Behind a servo motor's rear plate sits an encoder that must stay dry to IP65. This piece encloses it and carries the cap that holds the shaft's rear seals. Datum: the rear plate's face, positive rearward; angles anticlockwise seen from the rear.

- Plate: pilot 61.96 mm across, 4 mm high, with an O-ring of 1.5 mm cord round it; M3 threads 6 mm deep at radius 36, at 45° and every 90°.
- Encoder: with its mounting and wires it fills 61 mm diameter, up to 34 mm.
- Cap: 44 mm flange seated at 48, pilot 23.96 mm and 10 mm long, with an O-ring of 1.5 mm cord in a groove round it; M3 screws at radius 17, in line with the plate's. It must run true to the plate's pilot.
- Signal lead: 6.5 mm thick, through an M12 x 1.5 gland with 14 mm flats, leaving rearward at 180°.
- A neighbouring gland limits the outside to 85 mm.
- 500 a year.

The seals in the cap follow the shaft only if both pilots agree, so the 62 mm and 24 mm bores are turned in one chucking. Aluminium 6061 suits a turned cup in a wet place.

The end wall is 10 mm thick. It holds the cap's full pilot and blind M3 threads 6 mm deep.

The gland stands at radius 31. Its hexagon, 16.2 mm across corners, just fits between the 44 mm cap and the 80 mm outside. Behind the thread, a 10.5 mm way cut into the side wall lets the lead into the bore.

Four open slots, 7 mm wide and 22.5 mm deep, let M3 x 30 screws reach the plate with 4.5 mm of thread. They leave 1.5 mm of wall to the bore.

A rebate 1.15 mm deep squeezes the O-ring, which lies inside the screws, while the cover seats metal to metal.

The part in CadQuery (millimetres):

```python
"""Encoder cover."""

import math
import cadquery as cq

PITCH = {2: 0.4, 2.5: 0.45, 3: 0.5, 4: 0.7, 5: 0.8}
CLEARANCE = {2: 2.2, 2.5: 2.9, 3: 3.4, 4: 4.5, 5: 5.5}
MOUTH = 0.3  # chamfer at a tapped hole
GLAND_M = 12
GLAND_PITCH = 1.5
FRONT_T, RING_L, REAR_T = 16, 64, 7
REAR_AT = FRONT_T + RING_L
BACK_AT = REAR_AT + REAR_T
CORNERS = (45, 135, 225, 315)  # cover screws and cap screws stand in line
COVER_BORE = 62
COVER_D = 80
CAP_AT = 135
COVER_L = CAP_AT - BACK_AT
REBATE_D = 66.2
REBATE_L = 1.15
COVER_M = 3
COVER_SCREW_R = 36
COVER_SLOT_W = 7
COVER_SLOT_L = 22.5
COVER_END_T, CAP_PILOT_D, SIGNAL_DEEP, LEAD_WAY_L = 10, 24, 8, 16
SIGNAL_R, SIGNAL_ANGLE = 31, 180
COVER_OUTSIDE = [(COVER_D, 0, 0.3), (COVER_D, COVER_L, 0.3)]
COVER_INSIDE = [
    (REBATE_D, 0, 0.2), (REBATE_D, REBATE_L), (COVER_BORE, REBATE_L, 0.3), (COVER_BORE, COVER_L - COVER_END_T),
    (CAP_PILOT_D, COVER_L - COVER_END_T), (CAP_PILOT_D, COVER_L, 0.6)]
CAP_M = 3
CAP_SCREW_R = 17
CAP_DEEP = 6


def polar(radius, angle):
    return radius * math.cos(math.radians(angle)), radius * math.sin(math.radians(angle))


def circle_of(radius, angles):
    return [polar(radius, angle) for angle in angles]


def outline(outside, inside):
    """The closed half section of a turned piece as (diameter, z) points, with its chamfers cut."""
    corners, points = outside + inside[::-1], []
    for k, (d, z, *chamfer) in enumerate(corners):
        if not chamfer:
            points.append((d, z))
            continue
        for d_next, z_next, *_ in (corners[k - 1], corners[(k + 1) % len(corners)]):
            share = chamfer[0] / math.hypot((d_next - d) / 2, z_next - z)
            points.append((d + (d_next - d) * share, z + (z_next - z) * share))
    return points


def half_section(outside, inside):
    return cq.Workplane("XZ").polyline([(d / 2, z) for d, z in outline(outside, inside)]).close()


def tap_drill(size):
    return round(size - PITCH[size], 2)


def drilled_depth(size, deep):
    return deep + 3 * PITCH[size]


def blind_hole(size, deep, drill, drilled):
    """What a drill and the tool that follows it take away, from a face at z = 0 downward. None passes a seal."""
    wall = [(size + 2 * MOUTH, 0), (size, -MOUTH), (size, -deep), (drill, -deep), (drill, -drilled)]
    return half_section(wall[::-1], [(0, -drilled), (0, 0)]).revolve(360, (0, 0, 0), (0, 1, 0))


def tapped_hole(size, deep):
    return blind_hole(size, deep, tap_drill(size), drilled_depth(size, deep))


rear = cq.Workplane("XY", origin=(0, 0, COVER_L))
cap_hole = tapped_hole(CAP_M, CAP_DEEP).val()
cap_holes = rear.pushPoints(circle_of(CAP_SCREW_R, CORNERS)).eachpoint(lambda loc: cap_hole.moved(loc), True)

cover = (
    half_section(COVER_OUTSIDE, COVER_INSIDE)
    .revolve(360, (0, 0, 0), (0, 1, 0))
    .copyWorkplane(rear)
    .polarArray(COVER_SCREW_R + COVER_SLOT_W / 2, CORNERS[0], 360, len(CORNERS))
    .slot2D(2 * COVER_SLOT_W, COVER_SLOT_W)
    .cutBlind(-COVER_SLOT_L)
    .pushPoints(circle_of(COVER_SCREW_R, CORNERS))
    .hole(CLEARANCE[COVER_M])
    # M12 x 1.5 for the gland, and the lead's way in the wall
    .pushPoints(circle_of(SIGNAL_R, [SIGNAL_ANGLE]))
    .cboreHole(GLAND_M - GLAND_PITCH, GLAND_M, SIGNAL_DEEP, LEAD_WAY_L)
    .cut(cap_holes)
)

result = cover
```
